The wrist of an air-driven glove carries a small housing for an air distributor. This part is its floor and fixes it to the soft, curved cuff.

Datum: middle of the floor's underside; x to the fingers, z up.

- Cuff surface: flat for y = 8 to 21, at z = 1.4 + 0.03x - 0.20y; flat again for y = -27 to -15, at z = 4.7 - 0.10x + 0.61y. These limits hold at x = 0, and shift by 0.16 mm in y for each mm of x. Between the two strips the cuff runs over a crest, z = 0.1 at y = 5, and a third flat, y = -11 to 3; beyond them it bends down.
- Cover: 43 x 66 mm, straight at the rear, bowed 5 mm in front and 3.5 mm at the sides, wall 1.8 mm. It meets the floor at z = 1.8. Its two 2.2 mm screws, at (-13.5, 0) and (13, 0), clamp at z = 9.
- Distributor: foot 9 x 54 mm, centred at x = -3, standing at z = 1.8.
- A hose at the rear, y = -22.5, may tug with 40 N.
- Annual need: 30,000.

The cuff falls away to both sides, so a flat floor would rock on it. Four hollow cups reach down instead, two to each of the two outer strips of cuff, at x = -13.5 and 8.5. Their undersides are cut to the strips' slopes. One of them stands under the hose.

Each cup is sewn through its 1.4 mm floor by three eyes. Twelve eyes share the 40 N tug, 3.3 N each on average; those nearest the hose take more. The cups are 7.4 x 13 mm inside, which lets a 6 mm needle bar in from above.

PC-ABS suits a tough housing, moulded in a straight pull; the pins for the eyes shut off under the cups. The floor is 1.8 mm thick.

On top, a lip set 0.2 mm inside the cover's wall locates the cover. A low wall, 1.8 mm high, nests the distributor's foot with 0.15 mm of play each side. Two posts rise to z = 9 for the screws, with 1.8 mm pilots.

The part in build123d (millimetres):

```python
"""Manifold base. It stands on the curved cuff on four cups, one of them under the hose, and is sewn on through their floors."""

import math
from build123d import *

BOTTOM = (Align.CENTER, Align.CENTER, Align.MIN)
TOP = (Align.CENTER, Align.CENTER, Align.MAX)
DRAFT = 1
RIB_DRAFT = 0.6
EYE_D = 1.4
EYE_PITCH = 3.2
MANIFOLD_L = 43
MANIFOLD_W = 66
MANIFOLD_H = 20
MANIFOLD_WALL = 1.8
MANIFOLD_BOW, MANIFOLD_CORNER = (5, 3.5), 3.5  # how far front and sides bow out
CHAMBER_X = -3
CHAMBER_L = 9
CHAMBER_W = 54
CUP_XS, CUP_YS = (-13.5, 8.5), {"middle": 14, "little": -21}  # a rear and a front cup stand on each of these strips of the cuff
CUP_SIZE, CUP_WALL, CUP_EYES = (7.4, 13), 1.4, 3  # inside, with room for a needle bar of 6
MANIFOLD_SCREWS, MANIFOLD_SEAT = ((-13.5, 0), (13, 0)), 9  # the cover's screws, and the height at which they clamp it
CLOTH = 2
HOOK_T = 1
THUMB_SIDE = [(7, 20, 12), (12, 43, 20), (8, 57, 10), (4, 48, 16)]  # flat, then a bend's angle and radius
LITTLE_SIDE = [(7, 23, 10), (14, 20, 10), (14, 82, 10), (None, 67, 18)]  # the last flat closes the cuff
CUFF_L = 42
CUFF_BACK = (9, 18)  # the cuff runs back under the manifold, from its thumb side to its other, and on round the wrist
MANIFOLD = Pos(7, -9, 1.7) * Rot(11.5, 0, 0) * Pos(0, -5.5, 0) * Rot(0, 0, -9)
SMALL_PILOT = 1.75
SMALL_BOSS = 4.8


def spot(place, x=0, y=0, z=0):
    return (place * Pos(x, y, z)).position


def hanging(x, y, z):
    return Pos(x, y, z) * Rot(180, 0, 0)


def lean(height, angle=DRAFT):
    return height * math.tan(math.radians(angle))


def post(d, height, draft=RIB_DRAFT):
    """A drafted round post on z = 0."""
    with BuildPart() as solid:
        Cone(d / 2, d / 2 - lean(height, draft), height, align=BOTTOM)
    return solid.part


def rib(length, width, height, corner=0):
    """A drafted rib on z = 0."""
    with BuildPart() as solid:
        with BuildSketch():
            RectangleRounded(length, width, corner) if corner else Rectangle(length, width)
        extrude(amount=height, taper=RIB_DRAFT)
    return solid.part


def allowance(angle, radius, t=CLOTH):
    return math.radians(abs(angle)) * (radius + t / 2)


def bend_frame(bend):
    start, end = Vector(*bend[0]), Vector(*bend[1])
    return Plane(start, x_dir=end - start, z_dir=(0, 0, 1)).location, (end - start).length


def beyond(bend, t=CLOTH):
    """Where the cloth left of a bend (from, to, angle, radius) goes; a positive angle folds it up."""
    (frame, _), angle, radius = bend_frame(bend), bend[2], bend[3]
    half, pivot = allowance(angle, radius, t) / 2, t + radius if angle > 0 else -radius
    return frame * Pos(0, -half, pivot) * Rot(angle, 0, 0) * Pos(0, -half, -pivot) * frame.inverse()


def side_of_wrap(rows, side, closing=0):
    """For each bend of one side: the y at which it starts and ends on the pattern, its angle and radius."""
    y, out = 0, []
    for flat, angle, radius in rows:
        start = y + side * (closing if flat is None else flat)
        y = start + side * allowance(angle, radius)
        out.append((start, y, angle, radius))
    return out


def long_bend(row, length=CUFF_L):
    start, end, angle, radius = row
    return (*[(-CUFF_BACK[1], (start + end) / 2), (length, (start + end) / 2)][:: 1 if end > start else -1], -angle, radius)


def strip_place(rows):
    """Where the strip of the wrap beyond these bends lies."""
    return math.prod((beyond(long_bend(row)) for row in rows), start=Location())


def cuff_gap(closing):
    return spot(strip_place(THUMB_BENDS).inverse() * strip_place(side_of_wrap(LITTLE_SIDE, -1, closing)), z=CLOTH).Z + HOOK_T


THUMB_BENDS = side_of_wrap(THUMB_SIDE, 1)
LITTLE_BENDS = side_of_wrap(LITTLE_SIDE, -1, cuff_gap(0) / (cuff_gap(0) - cuff_gap(1)))
STRIPS = {  # the wrap's flat strips: the bends before each, and its edges on the thumb's side and the other
    "thumb": (THUMB_BENDS[:2], THUMB_BENDS[2][0], THUMB_BENDS[1][1]),
    "index": (THUMB_BENDS[:1], THUMB_BENDS[1][0], THUMB_BENDS[0][1]),
    "middle": ([], THUMB_BENDS[0][0], LITTLE_BENDS[0][0]),
    "ring": (LITTLE_BENDS[:1], LITTLE_BENDS[0][1], LITTLE_BENDS[1][0]),
    "little": (LITTLE_BENDS[:2], LITTLE_BENDS[1][1], LITTLE_BENDS[2][0]),
}


def manifold_outline(inset=0):
    x, y, (front, side) = MANIFOLD_L / 2 - inset, MANIFOLD_W / 2 - inset, MANIFOLD_BOW
    with BuildSketch() as sketch:
        with BuildLine():
            Line((-x, y - side), (-x, side - y))
            ThreePointArc((-x, side - y), (-front / 2, -y), (x - front, side - y))
            ThreePointArc((x - front, side - y), (x, 0), (x - front, y - side))
            ThreePointArc((x - front, y - side), (-front / 2, y), (-x, y - side))
        make_face()
        fillet(sketch.vertices(), max(MANIFOLD_CORNER - inset, 1))
    return sketch.face()


CUPS = [(x, y, name) for name, y in CUP_YS.items() for x in CUP_XS]


def cup(x, y, strip, wall=0):
    """From the base's top down to a flat strip of the cuff; with no wall, its inside."""
    cloth = Plane(MANIFOLD.inverse() * strip_place(STRIPS[strip][0]) * Pos(0, 0, CLOTH))
    with BuildPart() as solid:
        with Locations(hanging(x, y, MANIFOLD_WALL)):
            add(rib(*[size + 2 * wall for size in CUP_SIZE], MANIFOLD_H, 2 + wall))
        split(bisect_by=cloth.offset(CUP_WALL - wall), keep=Keep.TOP)
    return solid.part


def manifold_floor():
    with BuildPart() as floor:
        with BuildSketch(Plane.XY.offset(MANIFOLD_WALL)):
            add(manifold_outline())
        extrude(amount=-MANIFOLD_WALL)
        add([cup(*at, CUP_WALL) for at in CUPS])
    return floor.part


wall = MANIFOLD_WALL
with BuildPart() as base:
    add(manifold_floor())
    add([cup(*at) for at in CUPS], mode=Mode.SUBTRACT)
    with Locations(*[(x, y, wall) for x, y, _ in CUPS]):
        with GridLocations(0, EYE_PITCH, 1, CUP_EYES):
            Cylinder(EYE_D / 2, MANIFOLD_H, align=TOP, mode=Mode.SUBTRACT)
    with BuildSketch(Plane.XY.offset(wall)):  # lip that locates the cover
        add(manifold_outline(wall + 0.2))
        add(manifold_outline(wall + 1.4), mode=Mode.SUBTRACT)
    extrude(amount=1.8)
    with BuildSketch(Plane.XY.offset(wall)):  # the distributor's nest
        with Locations((CHAMBER_X, 0)):
            RectangleRounded(CHAMBER_L + 2.7, CHAMBER_W + 2.7, 3.35)
            RectangleRounded(CHAMBER_L + 0.3, CHAMBER_W + 0.3, 2.15, mode=Mode.SUBTRACT)
    extrude(amount=1.8)
    with Locations(*[(x, y, wall) for x, y in MANIFOLD_SCREWS]):
        add(post(SMALL_BOSS + 0.2, MANIFOLD_SEAT - wall))
    with Locations(*[hanging(x, y, MANIFOLD_SEAT) for x, y in MANIFOLD_SCREWS]):
        add(post(SMALL_PILOT + 0.05, MANIFOLD_SEAT - wall), mode=Mode.SUBTRACT)

result = base.part
```
